This upright shaft makes a grinder's drum turn: its upper end walks round a fixed gear. We need 300 a year.

Heights are from the shaft's lower end.
- 0 to 15: roller bearing, bore 25.
- 15 to 49: driving gear, bore 30, with an 8 x 7 x 28 key centred at 32.
- 49 to 53: loose plate, bore 30.1.
- 53 to 69: roller bearing, bore 30.
- 69 to 82: hardened seal sleeve, bore 30, outside 35.
- 83 to 123: fixed gear, module 2.5, 142 teeth, profile shift −0.3, its axis 195 mm away. A steel deck lies at 123.

Everything slides on from the lower end. Torque is 152 N m when the drum is blocked, 228 N m at peak. At work the shaft turns at up to 800 rpm. The gear and lower bearing run in oil, the upper teeth in grease.

At 195 mm from a 142-tooth gear of module 2.5, the pinion must have 14 teeth. With a shift of +0.3 its root circle is 30.25 mm. A separate pinion on a 30 mm shaft would have no metal left under its teeth, so I cut them on the shaft.

The tooth force is 152 / 0.0175 = 8.7 kN, or 9.2 kN along the line of action. It acts about 41 mm above the middle of the upper bearing: 9.2 × 41 = 380 N m, which is 143 MPa in 30 mm, and 215 MPa at peak. Teeth under that load need a hard skin on a tough core, hence 16MnCr5: turned, keyseated, hobbed, case-hardened, then ground on its seats.

The teeth are 39 mm long, from 82 to 121, and stay 2 mm under the deck. Their lower end is the shoulder for the sleeve. The journals are 25.02 and 30.02 mm, a press fit for the heavy load; the gear's seat is 30 mm. No diameter below the teeth exceeds 30.02 mm, so all pieces pass from that end.

CAD program (CadQuery, mm):

```python
"""Pinion shaft. The whole of the drum's torque passes through the walking pinion, so its teeth are cut on the shaft. Sleeve, gear and bearings go on from the other end."""

import math
import cadquery as cq

LOW_BEARING_Z = 127
TOP_BEARING_Z = 180
ROLLER_JOURNAL = {25: 25.02, 30: 30.02}  # n5 on the pinion shaft, for its heavy load
BACKLASH = 0.15
GEAR_BORE = 30
WALK_MODULE = 2.5
PINION_TEETH = 14
PINION_SHIFT = 0.3
PINION_Z, PINION_FACE = 209, 39
KEYS = {25: (8, 7, 4, 28), 30: (8, 7, 4, 28), 38: (10, 8, 5, 32)}  # DIN 6885, by shaft: width, height, seat depth, length
CENTRE_KEY_Z = 159


def polar(radius, angle):
    return (radius * math.cos(math.radians(angle)), radius * math.sin(math.radians(angle)))


def gear_outline(plane, module, teeth, shift=0):
    """Involute teeth of 20 degrees, one of them on +x."""
    pressure, pitch_r = math.radians(20), module * teeth / 2
    base_r, tip_r, root_r = pitch_r * math.cos(pressure), pitch_r + module * (1 + shift), pitch_r - module * (1.25 - shift)
    involute = lambda angle: math.tan(angle) - angle
    half = lambda r: math.degrees((math.pi / 2 + 2 * shift * math.tan(pressure) - BACKLASH / module) / teeth + involute(pressure) - involute(math.acos(min(base_r / r, 1))))
    flank = [root_r + (tip_r - root_r) * share for share in (0, 0.25, 0.62, 1)]
    outline = plane.moveTo(*polar(root_r, -half(root_r)))
    for k in range(teeth):
        middle = k * 360 / teeth
        rising = [polar(r, middle - half(r)) for r in flank]
        falling = [polar(r, middle + half(r)) for r in flank]
        if k:
            outline = outline.lineTo(*rising[0])
        outline = (
            outline.lineTo(*rising[1])
            .threePointArc(rising[2], rising[3])
            .threePointArc(polar(tip_r, middle), falling[3])
            .threePointArc(falling[2], falling[1])
            .lineTo(*falling[0])
        )
    return outline.close()


def keyseat(shaft, z):
    """The seat for a DIN 6885 key on the +x side of a shaft."""
    width, height, depth, length = KEYS[shaft]
    return (
        cq.Workplane("XY", origin=(shaft / 2 - depth, 0, z))
        .box(height, width, length, centered=(False, True, True))
        .edges("|X")
        .fillet(width / 2 - 0.01)
    )


journal, teeth = TOP_BEARING_Z - LOW_BEARING_Z, PINION_Z - LOW_BEARING_Z
low_r, gear_r, top_r = ROLLER_JOURNAL[25] / 2, GEAR_BORE / 2, ROLLER_JOURNAL[30] / 2

shaft = (
    cq.Workplane("XZ")
    .polyline([
        (0, 0),
        (low_r - 1, 0),
        (low_r, 1),
        (low_r, 15),
        (gear_r - 1, 15),
        (gear_r, 16),
        (gear_r, journal),
        (top_r, journal),
        (top_r, teeth),
        (0, teeth),
    ])
    .close()
    .revolve(360, (0, 0, 0), (0, 1, 0))
)
pinion = gear_outline(cq.Workplane("XY", origin=(0, 0, teeth)), WALK_MODULE, PINION_TEETH, PINION_SHIFT).extrude(PINION_FACE)

result = shaft.union(pinion).cut(keyseat(GEAR_BORE, CENTRE_KEY_Z - LOW_BEARING_Z))
```
